A wafer prober of up to 500 kg stands on a welded frame, and this is the upright at each of its four corners; 800 are needed a year. It fills the 811 mm between a 50 mm square foot plate and a cap of the same outline. Heights here count from its lower end. Rails 50 mm square are welded to its inner side and to the face next to that, centred at 55 and 490. On the outer side, cover panels are held by M5 screws at 575 and 760, 13 mm to either side of the centre line. The fourth face takes catches for removable covers, each on two M5 screws 15 mm apart, the lower ones at 45, 250 and 465. Until the feet are levelled the machine may rock on two corners, which puts 2.5 kN on one upright. The finished frame is plated in a bath. The foot plate has an M16 hole right through its middle, and the cap an M8 one.

Square tube 50 x 50 x 5 in S235 matches the rails and plates, so their outer faces lie flush. It is sawn to 811 mm.

Load does not set the wall. The section is about 860 mm², less 100 mm² at the panel holes, so 2.5 kN gives 2500 / 760 = 3 MPa, and about 6 MPa more by entering 25 mm off the axis. The screws set it: 5 mm of steel holds six turns of an M5 thread, so the covers need no nuts inside a closed tube.

The panel holes are drawn through both side walls, so that one drawing serves left and right corners. Only the outer ones are used. As drilling follows welding, the four inner ones can be left out. The six catch holes are in one face only. All holes lie on the flats, clear of the 7 mm corner radius.

They are drilled and tapped after welding, because weld shrinkage would shift holes made earlier. Zinc plating follows. The bath drains through the foot plate's hole, as the tube's own lowest hole is 45 mm up, and air escapes through the cap's.

CAD program (CadQuery, mm):

```python
"""Leg."""

import cadquery as cq

BOTH = (-1, 1)

TUBE, TUBE_WALL, TUBE_R, END_PLATE = 50, 5, 7, 10
FRAME_FOOT, CABINET_TOP = 45, 876
CATCH_PITCH = 15
CATCHES_Z = (100, 305, 520)
LEG_FACE_HOLES = [z + up for up in (0, CATCH_PITCH) for z in CATCHES_Z]
PANEL_HOLES_Z, PANEL_HOLE_OFFSET = (630, 815), 13


def box_tube(width, height, wall, radius, length):
    outer = (
        cq.Workplane("XY")
        .box(width, height, length, centered=(True, True, False))
        .edges("|Z")
        .fillet(radius)
    )
    inner = (
        cq.Workplane("XY")
        .box(width - 2 * wall, height - 2 * wall, length, centered=(True, True, False))
        .edges("|Z")
        .fillet(radius - wall)
    )
    return outer.cut(inner)


def make_leg():
    foot = FRAME_FOOT + END_PLATE
    leg = box_tube(TUBE, TUBE, TUBE_WALL, TUBE_R, CABINET_TOP - END_PLATE - foot)
    face_holes = (
        cq.Workplane("XZ")
        .pushPoints([(0, z - foot) for z in LEG_FACE_HOLES])
        .circle(5 / 2)
        .extrude(TUBE)
    )
    panel_holes = (
        cq.Workplane("YZ")
        .pushPoints([(j * PANEL_HOLE_OFFSET, z - foot) for j in BOTH for z in PANEL_HOLES_Z])
        .circle(5 / 2)
        .extrude(TUBE, both=True)
    )
    return leg.cut(face_holes).cut(panel_holes)


result = make_leg()
```
